Between a servo motor's bearing flange and its stator housing sits a ring that covers the winding ends, which reach 39.7 mm from the axis. Measured from its front face, the housing's joint face is 35 mm back. Places and angles are as seen from the front, with x to the right, y up and angles counter-clockwise. The flange centres with an 83.95 mm spigot, the housing with an 89.95 mm one, both 6 mm long with O-rings. Four M4 flange screws enter 10.5 mm from the front, on a 93 mm circle starting 25° from horizontal. Four M4 tie screws on a 108 mm circle, on the diagonals, pull ring and housing together with up to 5 kN each; their heads are 9 mm across and 4 mm high. M6 mounting screws, on a 100 mm circle on the same diagonals, must be put in from behind the flange, so the corners need about 20 mm of free length here. Pins of 3 mm clock both joints, at x -19.65, y -42.14 in front and x 26.5, y -42.4 behind. The outline is 96 mm square with 11 mm bevels. Make 5,000 a year.

The corners decide the form. Each needs a deep open pocket, which a die gives for nothing and a mill would have to clear 20,000 times a year. So the ring is gravity die-cast in A356, with draft on the pockets and 1.2 mm of stock on the joint faces.

The pockets are 22.5 mm deep and about R26. They leave 2.6 mm of wall to the bore at the mouth, less at its lead-in chamfer. Their floors take the tie screws' heads in counterbores of 9.5 mm, 4 mm deep, with 8.5 mm of metal below.

The 84 mm front seat runs right through as the bore, clearing the winding by 2.3 mm. The 90 mm seat behind is 6.5 mm deep. Both are bored in one chucking, so the flange and the housing share an axis. Flange threads are 12 mm deep. The pins are pressed into 2.98 mm holes here and run loose in the neighbours.

CAD program (build123d, mm):

```python
"""Front end ring."""

from functools import cache
from math import cos, radians, sin, tan
from build123d import *

FRAME, BEVEL = 96, 11
FRONT_RING_L = 35
SEAM = 0.4  # chamfer at each joint
STOCK = 1.2
DRAFT_OUT = 0.9
DRAFT_IN = 2.4
CAST_R = 1.5
LEAD = 0.5  # lead-in chamfer
SHIELD_FIT_D = 84
HOUSING_FIT_D = 90
SEAT_L = 6.5
SEAT_LEAD = 1
DOWEL_TIGHT_D = 2.98
DOWEL_IN = 5
DOWEL_SEAT_L = DOWEL_IN + 0.5  # the reamed part ends where the dowel is to stop
THREADS = {2.5: (0.45, 2.05, 2.9), 3: (0.5, 2.5, 3.4), 4: (0.7, 3.3, 4.5), 5: (0.8, 4.2, 5.5), 6: (1, 5, 6.6)}
DRILL_POINT, TAP_RUNOUT = 140, 2.5  # carbide drills; pitches drilled beyond the thread
POCKET_AT, POCKET_R, POCKET_FLOOR_R, POCKET_L = 50, 26.1, 25.1, 22.5  # corner reliefs for the mounting bolts
FLANGE_SCREW_CIRCLE = 93
FLANGE_SCREW_ANGLE = 25
FLANGE_TAP_L = 12
TIE_CIRCLE, TIE_CBORE_D, TIE_CBORE_L = 108, 9.5, 4
RING_BORE_R = 40.3


def polar(r, angle):
    return r * cos(radians(angle)), r * sin(radians(angle))


def circle_of(d, count, start):
    return [polar(d / 2, start + 360 * k / count) for k in range(count)]


def corners_of(x, y):
    return [(x, y), (-x, y), (-x, -y), (x, -y)]


def lean(depth, draft):
    return abs(depth) * tan(radians(draft))


FLANGE_SCREWS = circle_of(FLANGE_SCREW_CIRCLE, 4, FLANGE_SCREW_ANGLE)
TIE_SCREWS = circle_of(TIE_CIRCLE, 4, 45)
SHIELD_DOWEL = polar(FLANGE_SCREW_CIRCLE / 2, -90 - FLANGE_SCREW_ANGLE)
HOUSING_DOWEL = polar(50, -58)


def half_section(points, rounded=(), radius=CAST_R):
    """A half section in the XZ plane; the corners listed in rounded get a radius."""
    with BuildSketch(Plane.XZ) as section:
        Polygon(*points, align=None)
        if rounded:
            fillet([section.vertices().sort_by_distance((*points[k], 0))[0] for k in rounded], radius)
    return section.sketch


def outline_points(inset=0):
    """The body's square with its bevels, so far inside the full size."""
    a = FRAME / 2 - inset
    b = FRAME / 2 - BEVEL - inset * tan(radians(22.5))
    return [(a, -b), (a, b), (b, a), (-b, a), (-a, b), (-a, -b), (-b, -a), (b, -a)]


def outline(z, inset=0):
    with BuildSketch(Plane.XY.offset(z)) as sketch:
        Polygon(*outline_points(inset), align=None)
    return sketch.sketch


def cast_block(z_wide, z_narrow, stock):
    """Sections of a drafted block: stock on both faces, and the seam's chamfer cast on the narrow one."""
    way = 1 if z_wide > z_narrow else -1
    inset = lean(z_wide - z_narrow, DRAFT_OUT)
    return [outline(z_wide + way * stock, -lean(stock, DRAFT_OUT)), outline(z_narrow + way * SEAM, inset),
            outline(z_narrow - way * stock, inset + SEAM + stock)]


def revolved(section):
    with BuildPart() as solid:
        revolve(section, Axis.Z)
    return solid.part


def drilled(d, depth):
    """A blind hole down from z = 0, with the drill's point."""
    return revolved(half_section([(0, 0), (d / 2, 0), (d / 2, -depth), (0, -depth - point_of(d))]))


def point_of(d):
    return d / 2 / tan(radians(DRILL_POINT / 2))


def tap_drill_depth(thread, depth):
    return depth + TAP_RUNOUT * THREADS[thread][0]


def tapped(thread, depth):
    """A blind tapped hole down from z = 0: the thread at its major diameter, then the tap drill."""
    core, end = THREADS[thread][1] / 2, tap_drill_depth(thread, depth)
    return revolved(half_section([(0, 0), (thread / 2, 0), (thread / 2, -depth), (core, -depth), (core, -end), (0, -end - point_of(2 * core))]))


def on_front(z, points):
    """Places for holes that go into a face looking to the drive end."""
    return Locations(*[(x, y, z) for x, y in points])


def on_rear(z, points):
    return Locations(*[Location((x, y, z), (180, 0, 0)) for x, y in points])


def rim_at(part, z):
    """The outer edges of the machined face at z."""
    return max(part.faces().filter_by(Plane.XY).filter_by_position(Axis.Z, z - 0.01, z + 0.01), key=lambda f: f.area).outer_wire().edges()


def seat(d, z, way, length=SEAT_L):
    """The bore that takes a spigot, from its mouth in the face z to its bottom; the O-ring enters over 27 degrees."""
    return [(d / 2 + LEAD, z), (d / 2, z + way * SEAT_LEAD), (d / 2, z + way * length)]


OUTSIDE = FRAME  # a radius beyond every piece


def ring_core(length):
    """The cast bore, whose two cores meet in its middle."""
    waist = -length / 2
    ends = [(RING_BORE_R + lean(z - waist, DRAFT_IN), z) for z in (STOCK, -length - STOCK)]
    return half_section([(0, STOCK), ends[0], (RING_BORE_R, waist), ends[1], (0, -length - STOCK)])


def cast_seat(z, way):
    """The cast seat for the stator housing's spigot, with its stock."""
    r, bottom = HOUSING_FIT_D / 2 - STOCK, z + way * (SEAT_L - STOCK)
    return half_section([(0, z - way * STOCK), (r, z - way * STOCK), (r - 0.45, bottom), (0, bottom)], [2], 0.8)


def turned_end(d, z, way, length=SEAT_L):
    """What the lathe takes from one end of a ring: the face and the seat. The flange's seat runs right through, so that both seats can be bored in one chucking."""
    return half_section([(OUTSIDE, z), *seat(d, z, way, length), (0, z + way * length), (0, z - way * 5), (OUTSIDE, z - way * 5)])


@cache
def front_ring_casting():
    with BuildPart() as casting:
        loft(cast_block(-FRONT_RING_L, 0, STOCK), ruled=True)
        revolve(ring_core(FRONT_RING_L), Axis.Z, mode=Mode.SUBTRACT)
        revolve(cast_seat(-FRONT_RING_L, 1), Axis.Z, mode=Mode.SUBTRACT)
        with on_front(0, corners_of(POCKET_AT, POCKET_AT)):
            add(revolved(half_section([(0, 2), (POCKET_R + 0.1, 2), (POCKET_FLOOR_R, -POCKET_L), (0, -POCKET_L)], [2])), mode=Mode.SUBTRACT)
    return casting.part


with BuildPart() as ring:
    add(front_ring_casting())
    revolve(turned_end(SHIELD_FIT_D, 0, -1, FRONT_RING_L), Axis.Z, mode=Mode.SUBTRACT)
    revolve(turned_end(HOUSING_FIT_D, -FRONT_RING_L, 1), Axis.Z, mode=Mode.SUBTRACT)
    chamfer(rim_at(ring.part, -FRONT_RING_L), SEAM)
    with on_front(0, FLANGE_SCREWS):
        add(tapped(4, FLANGE_TAP_L), mode=Mode.SUBTRACT)
    with on_front(-POCKET_L, TIE_SCREWS):
        CounterBoreHole(THREADS[4][2] / 2, TIE_CBORE_D / 2, TIE_CBORE_L)
    with on_front(0, [SHIELD_DOWEL]):
        add(drilled(DOWEL_TIGHT_D, DOWEL_SEAT_L), mode=Mode.SUBTRACT)
    with on_rear(-FRONT_RING_L, [HOUSING_DOWEL]):
        add(drilled(DOWEL_TIGHT_D, DOWEL_SEAT_L), mode=Mode.SUBTRACT)

result = ring.part
```
